Two microswitch levers, each 6 mm wide, ride on this cam at the inner end of a stop switch's shaft, 2,000 a year. From the cam's outer end face in the latched position, the levers are centred 17 and 34.5 mm along the shaft, and the shaft can push the cam 4.5 mm further in; each lever pivots 19 mm to one side of the shaft and 15.8 mm below it, is fully pressed when its face lies 14.3 mm below the axis, and rises 8.5° when free. Both must be free at the start of a 60° anticlockwise turn, untouched until the shaft has passed 30°, and pressed at the end, when the shaft's 4 mm key, reaching 7.5 mm from the axis of its 12 mm seat and 9.3 mm into the cam, points 142° anticlockwise from straight away from the pivots, with the pivots drawn at the left.

A round bar with one flat is enough: the flat frees the levers, and its edge presses them. The diameter of 28.575 mm brings that edge to the required 14.3 mm at the end of the turn.

The flat lies 8 mm from the axis and spans 56° each side of its middle. It faces the levers at the start, and its edge first touches them at 35°, safely after 30°. The rest of the turn presses them fully.

A length of 40 mm keeps both levers on the cam through the axial stroke; when latched, the inner lever still has 2.5 mm of cam beyond it.

The keyway sits opposite the flat. On the same side its 7.8 mm depth would leave only 0.2 mm under the flat. Besides the nut's clamp, the load is only two light levers, so the cam is free-cutting steel 11SMnPb30, turned and reamed, with the flat milled, the keyway broached, and zinc plating on top.

The part in FreeCAD (millimetres):

```python
"""Switch cam."""

import math

import FreeCAD as App
import Part
from FreeCAD import Vector

PLAY, SEAT_BORE = 0.05, 12
KEY_W = 4
KEY_TO = 7.8
KEYWAY = KEY_W + PLAY  # D10: the hubs slide on
SWITCH_CAM_D, SWITCH_CAM_L, FLAT = 28.575, 40, 8  # the flat's edge meets the levers at 35 degrees; the contacts change over at 42 to 45


def keyed_bore(length):
    bore = Part.makeCylinder(SEAT_BORE / 2, length)
    key = Part.makeBox(KEY_TO, KEYWAY, length, Vector(0, -KEYWAY / 2, 0))
    return bore.fuse(key).removeSplitter()


half_flat = math.sqrt((SWITCH_CAM_D / 2) ** 2 - FLAT**2)

start = Vector(-FLAT, -half_flat, 0)
end = Vector(-FLAT, half_flat, 0)
outline = Part.Wire([
    Part.Arc(start, Vector(SWITCH_CAM_D / 2, 0, 0), end).toShape(),
    Part.LineSegment(end, start).toShape(),
])
cam = Part.Face(outline).extrude(Vector(0, 0, SWITCH_CAM_L))
cam = cam.cut(keyed_bore(SWITCH_CAM_L))

result = cam
Part.show(result)
```
